A headset's dry electrode has to reach the forehead from a pivot beside the ear, and swing up out of the way.

Datum: pivot centre, middle of the hub. X forwards, Y away from the head, Z up; the pivot axis is Y.
- ABS pin, 10 mm thick. Between the pod's face and a 15 mm wave washer (25 N) there are 5.0 mm for the hub.
- The pod's stop has faces 4.5 mm from the axis, between 9 and 16 mm out: one above the arm behind the pivot when level, one behind the stem when raised by 90°.
- The electrode, 10 mm across, is stuck on at X = 100, Y = -94, facing back. A solder tag 2.4 mm wide and 3.8 long stands up from its rim, into the arm.
- Keep out of a circle of 58 mm radius round X = 41, Y = -66: the temple.
- The electrode presses with about 1 N.
- Its 0.9 mm lead must run along the arm without hanging loose.
- 2,000 a year.

The arm is long and thin, rubs on an ABS pin and must keep its shape, so I choose PA6 with 30 % glass, injection moulded.

From the hub a straight stem runs 41 mm forwards, then an arc of 66 mm radius turns 97° round the temple to a head 30 mm long and 13 high, wide enough for the electrode. The arc is 7 mm high and 4.6 wide. With 1 N at 94 mm to the side, the stress is about 94 / (7 x 4.6² / 6) = 4 MPa.

Near the hub the arm is 9 mm high, so that its edges, 4.5 mm from the axis, meet both stop faces. A tail that ends 13 mm behind the axis reaches the first. The hub is 18 mm across and 5 mm wide, with a 10.2 mm bore.

The lead lies in a groove 1.3 mm wide on the underside. Seven pairs of nibs narrow it to 0.7 mm at the top and hold the lead. The head is hollowed from below, and a slot takes the solder tag.

The mould parts at mid height; two side cores form the hub's faces and bore.

The model, in CadQuery:

```python
"""Forehead arm."""

import math
import cadquery as cq

DRAFT = 0.6
ARM_STEM = 41.0
ARM_ARC = (66.0, 97)
ARM_HEAD_L = 30.0
ARM_W, ARM_H, ARM_HEAD_W, ARM_HEAD_H = 5.0, 7.0, 7.0, 13.0
HUB_D, ARM_PIN_D, ARM_ROOT_H, ARM_TAIL, STOP_R = 18.0, 10.0, 9.0, 13.0, 16.0
ELECTRODE_T = 0.5
ELECTRODE_AT = 21.0
TAG_AT = 5.2
TAG_SLOT = 3.0


def rounded(w, h, r):
    return cq.Sketch().rect(w, h).vertices().fillet(r).reset()


def outline(corners):
    """A polygon of (x, y, corner radius)."""
    points = [c[:2] for c in corners]
    s = cq.Sketch().polygon([*points, points[0]])
    for x, y, r in corners:
        if r:
            s = s.reset().vertices(cq.NearestToPointSelector((x, y, 0))).fillet(r)
    return s.reset()


def slope(degrees):
    return math.tan(math.radians(degrees))


def bar_section(wide, high):
    """Widest at mid height, where the mould parts."""
    y, z, lean = wide / 2, high / 2, high / 2 * slope(1.5)
    edge = min(0.8, y - lean - 0.2)
    return outline([(y, 0, 0), (y - lean, z, edge), (lean - y, z, edge), (-y, 0, 0), (lean - y, -z, edge), (y - lean, -z, edge)])


def veer(radius, turn):
    """From the start of a level arc to its end, turning right."""
    return cq.Location((0, -radius, 0)) * cq.Location((0, 0, 0), (0, 0, 1), -turn) * cq.Location((0, radius, 0))


def bend(section):
    """Sweep a section along the arm's arc."""
    radius, turn = ARM_ARC
    return cq.Workplane("YZ", origin=(ARM_STEM, 0, 0)).placeSketch(section).revolve(turn, (-radius, 0), (-radius, -1))


ARM_BEND = cq.Location((ARM_STEM, 0, 0))
ARM_HEAD = ARM_BEND * veer(*ARM_ARC)
GROOVE_W, GROOVE_TOP = 1.3, -1.7
ARM_STATIONS = [cq.Location((STOP_R + 10, 0, 0)), *[ARM_BEND * veer(ARM_ARC[0], ARM_ARC[1] * k / 6) for k in range(7)]]
NIB_R, NIB_GAP = 0.8, 0.7  # at each station but the last, two nibs pinch the lead in its groove


def make_arm_groove():
    """Underneath, for the electrode's lead; it also cores out the head."""
    section = outline([(-GROOVE_W / 2, GROOVE_TOP, 0), (GROOVE_W / 2, GROOVE_TOP, 0), (GROOVE_W / 2 + 0.2, -ARM_HEAD_H, 0), (-GROOVE_W / 2 - 0.2, -ARM_HEAD_H, 0)])

    stem = cq.Workplane("YZ", origin=(ARM_STEM, 0, 0)).placeSketch(section).extrude(-(ARM_STEM - STOP_R - 4))
    lead = cq.Workplane("YZ").placeSketch(section).extrude(5)
    core = (
        cq.Workplane("XY", origin=(ARM_HEAD_L / 2 + 0.5, 0, ARM_HEAD_H / 2 - 2))
        .placeSketch(rounded(ARM_HEAD_L - 7, 2.4, 1))
        .extrude(-ARM_HEAD_H, taper=-DRAFT)
    )
    tag = (
        cq.Workplane("XY", origin=(ELECTRODE_AT - TAG_AT - ELECTRODE_T, -ARM_HEAD_W / 2, TAG_SLOT / 2))
        .placeSketch(rounded(TAG_SLOT, ARM_HEAD_W, 0.4))
        .extrude(-ARM_HEAD_H, taper=-DRAFT)
    )
    groove = stem.union(bend(section))
    for part in (lead, core, tag):
        groove = groove.union(part.val().moved(ARM_HEAD))

    for at in ARM_STATIONS[:-1]:
        for side in (-1, 1):
            foot = cq.Vector(0, side * (NIB_GAP / 2 + NIB_R), GROOVE_TOP - ARM_ROOT_H / 2)
            nib = cq.Solid.makeCone(NIB_R - 0.2, NIB_R, ARM_ROOT_H / 2, foot)
            groove = groove.cut(nib.moved(at))
    return groove


half = ARM_HEAD_H / 2
root = bar_section(ARM_W - 0.4, ARM_ROOT_H)
bar = bar_section(ARM_W - 0.4, ARM_H)

tail = (
    cq.Workplane("XZ")
    .placeSketch(outline([(-ARM_TAIL, 0, 0), (1 - ARM_TAIL, ARM_ROOT_H, 0), (-1 - ARM_TAIL, 0, 0), (1 - ARM_TAIL, -ARM_ROOT_H, 0)]))
    .extrude(ARM_W, both=True)
)
stem = (
    cq.Workplane("YZ", origin=(STOP_R, 0, 0))
    .placeSketch(root, bar.moved(cq.Location((0, 0, ARM_STEM - STOP_R))))
    .loft()
)
head_side = (
    cq.Workplane("XZ")
    .placeSketch(outline([(-0.5, 0, 0), (0, half - 2, 1), (8, half, 6), (ARM_HEAD_L - 0.5, half, 5), (ARM_HEAD_L, 0, 0), (ARM_HEAD_L - 0.5, -half, 5), (8, -half, 6), (0, 2 - half, 1)]))
    .extrude(ARM_HEAD_W, both=True)
)
head = (
    cq.Workplane("YZ", origin=(-1, 0, 0))
    .placeSketch(bar_section(ARM_HEAD_W, ARM_HEAD_H + 0.2))
    .extrude(ARM_HEAD_L + 2)
    .intersect(head_side)
)
hub = cq.Workplane("XZ").circle(HUB_D / 2).extrude(ARM_W / 2, both=True)
pin = cq.Workplane("XZ").circle(ARM_PIN_D / 2 + 0.1).extrude(ARM_W / 2, both=True)

result = (
    cq.Workplane("YZ", origin=(STOP_R, 0, 0))
    .placeSketch(root)
    .extrude(-(STOP_R + ARM_TAIL))
    .cut(tail)
    .union(stem)
    .union(bend(bar))
    .union(head.val().moved(ARM_HEAD))
    .union(hub)
    .cut(pin)
    .cut(make_arm_groove())
)
```
